Please close the rear end of a gripper's 14 mm air cylinder, which runs at up to 0.7 MPa. Datum is the body's rear face, on the cylinder's axis.

The bore opens there into a 15 mm seat, 11.5 mm deep. An air port 4.2 mm wide enters the seat with its centre 8.5 mm in, and must not be choked. The piston comes no nearer than 12 mm. The stock seal is a 13 x 1 O-ring, squeezed by 20 %.

The face around the seat is 24 mm wide and reaches 10 mm above the axis. Another cap begins 10 mm below it, and the two must not fight for position. M2.5 threads are at ±8.5 mm across and ±6.5 mm up and down. A fixed flange stands 6 mm behind the body at the end of every return stroke; stay at least 2 mm away from it. Yearly need: 1,000.

A spigot does the sealing and a plate takes the force. The spigot is 14.96 mm across, so it centres itself in the 15 mm seat. It is 7 mm long and covers only 0.6 mm of the port's width. The O-ring's groove is at mid-length, clear of the port, and 0.8 mm deep for the 1 mm cord.

Air pushes with 0.7 x 177 = 124 N, or 31 N on each of four M2.5 screws. The plate is 3.5 mm thick, which leaves 2 mm under the countersinks and 2.5 mm to the flange. Its lower edge stops 9.9 mm below the axis, so a 0.1 mm gap keeps it off the neighbouring cap and the spigot alone sets its position.

The part is 6061-T6. The spigot and groove are turned, then the plate's outline and holes are milled, and the whole is anodised.

The part in CadQuery (millimetres):

```python
"""Grip cap."""

import cadquery as cq

RUN = 0.04  # play of running and pilot fits, off the shaft
EDGE = 0.25  # broken edges
LEAD = 0.3  # lead-in of seats, spigots and shaft ends
CLEARANCE = {2.5: 2.7, 3: 3.2}  # ISO 273, fine
NARROW_W, NARROW_H = 24, 20
CORNER = 0.4
CAP_T = 3.5
CAP_SCREW = 2.5
CAP_SINK_D = 5.7
GRIP_CAP_SCREWS = [(y * 8.5, z * 6.5) for y in (-1, 1) for z in (-1, 1)]
SPIGOT_L = 7
STATIC_GROOVE_DEPTH = 0.8
STATIC_GROOVE_W = 1.3
HEAD_GAP = 0.1  # over the neighbouring cap, so that the spigot centres this one
GRIP_SEAT_D = 15  # the air port opens into this seat


def static_groove(z, bore):
    return (
        cq.Workplane("XY", origin=(0, 0, z - STATIC_GROOVE_W / 2))
        .circle(bore / 2)
        .circle(bore / 2 - STATIC_GROOVE_DEPTH)
        .extrude(STATIC_GROOVE_W)
    )


spigot = (
    cq.Workplane("XY")
    .circle((GRIP_SEAT_D - RUN) / 2)
    .extrude(-SPIGOT_L)
    .faces("<Z")
    .edges()
    .chamfer(LEAD)
    .cut(static_groove(-SPIGOT_L / 2, GRIP_SEAT_D))
)

cap = (
    cq.Workplane("XY")
    .center(0, HEAD_GAP / 2)
    .rect(NARROW_W, NARROW_H - HEAD_GAP)
    .extrude(CAP_T)
    .edges("|Z and >Y")
    .chamfer(CORNER)
    .faces("<Z or >Z")
    .edges()
    .chamfer(EDGE)
    .faces(">Z")
    .workplane(origin=(0, 0, CAP_T))
    .pushPoints(GRIP_CAP_SCREWS)
    .cskHole(CLEARANCE[CAP_SCREW], CAP_SINK_D, 90)
    .union(spigot)
)

result = cap
```
